Between a truck's gearmotor and its track shaft, an intermediate gear links a 20-tooth gear and a 32-tooth gear, both of module 1.25 with a 20 degree pressure angle, whose axes lie 23.125 and 30.625 mm from its own. It turns on a fixed 8 mm m6 pin with two needle cages, each 8 by 11 mm and 8 mm wide, between thrust washers 17.5 mm apart, in a greased pocket of 12.7 mm radius. Stair climbing loads it both ways, with up to 1,300 N at each mesh and 94 rpm; the yearly number is 1,500.

The two centre distances fix 17 teeth, about the fewest that a 20 degree cutter makes without undercutting. The tips reach 11.9 mm from the axis and clear the pocket by 0.8 mm.

A face of 17 mm holds both cages and leaves 0.5 mm of end play between the washers. Tooth bending is 1,300 ÷ (17 × 1.25 × 0.30) = 204 MPa. That load reverses on every turn, as one mesh pushes one flank and the other mesh the opposite one, so I choose 16MnCr5, hobbed and case-hardened.

There is no room for a bearing ring: the tooth roots are only 9.1 mm from the axis. The needles run directly in the gear's hardened bore, which leaves a 3.5 mm rim under the teeth. It is ground to 11.025 mm after hardening, for a small running clearance on the m6 pin. With no hub or keyway, the gear goes in either way round. Both mouths of the bore are chamfered to lead the cages in.

The model, in CadQuery:

```python
"""Middle gear. Runs on two needle cages in its ground bore."""

from math import acos, cos, pi, radians, sin, tan
import cadquery as cq

LEAD = 0.5  # lead-in chamfers
GEAR_MODULE = 1.25
GEAR_BACKLASH = 0.08
MIDDLE_TEETH = 17
GEAR_FACE = 17
NEEDLES = (8, 11, 8)
NEEDLE_RACE = 0.025  # the middle gear's bore is ground so far over size: 0.010 to 0.019 of play on an m6 pin


def gear_outline(module, teeth, backlash):
    """20 degree involute, a tooth on +x."""
    pitch = module * teeth / 2
    base, root, tip = pitch * cos(radians(20)), pitch - 1.25 * module, pitch + module
    involute = lambda r: tan(acos(base / r)) - acos(base / r)
    half = lambda r: (pi * module / 2 - backlash) / (2 * pitch) + involute(pitch) - involute(max(r, base))
    polar = lambda r, a: (r * cos(a), r * sin(a))
    radii = [base + (tip - base) * (k / 5) ** 1.5 for k in range(6)]
    step = 2 * pi / teeth
    outline = cq.Workplane("XY").moveTo(*polar(root, -half(root)))
    for k in range(teeth):
        a = k * step
        outline = (
            outline.lineTo(*polar(base, a - half(base)))
            .spline([polar(r, a - half(r)) for r in radii[1:]], includeCurrent=True)
            .threePointArc(polar(tip, a), polar(tip, a + half(tip)))
            .spline([polar(r, a + half(r)) for r in radii[-2::-1]], includeCurrent=True)
            .lineTo(*polar(root, a + half(root)))
            .threePointArc(polar(root, a + step / 2), polar(root, a + step - half(root)))
        )
    return outline.close()


def spur_gear(teeth, face, bore):
    return (
        gear_outline(GEAR_MODULE, teeth, GEAR_BACKLASH)
        .extrude(face)
        .faces(">Z")
        .workplane(origin=(0, 0, 0))
        .hole(bore)
        .edges(cq.selectors.RadiusNthSelector(0))
        .chamfer(LEAD)
    )


result = spur_gear(MIDDLE_TEETH, GEAR_FACE, NEEDLES[1] + NEEDLE_RACE)
```
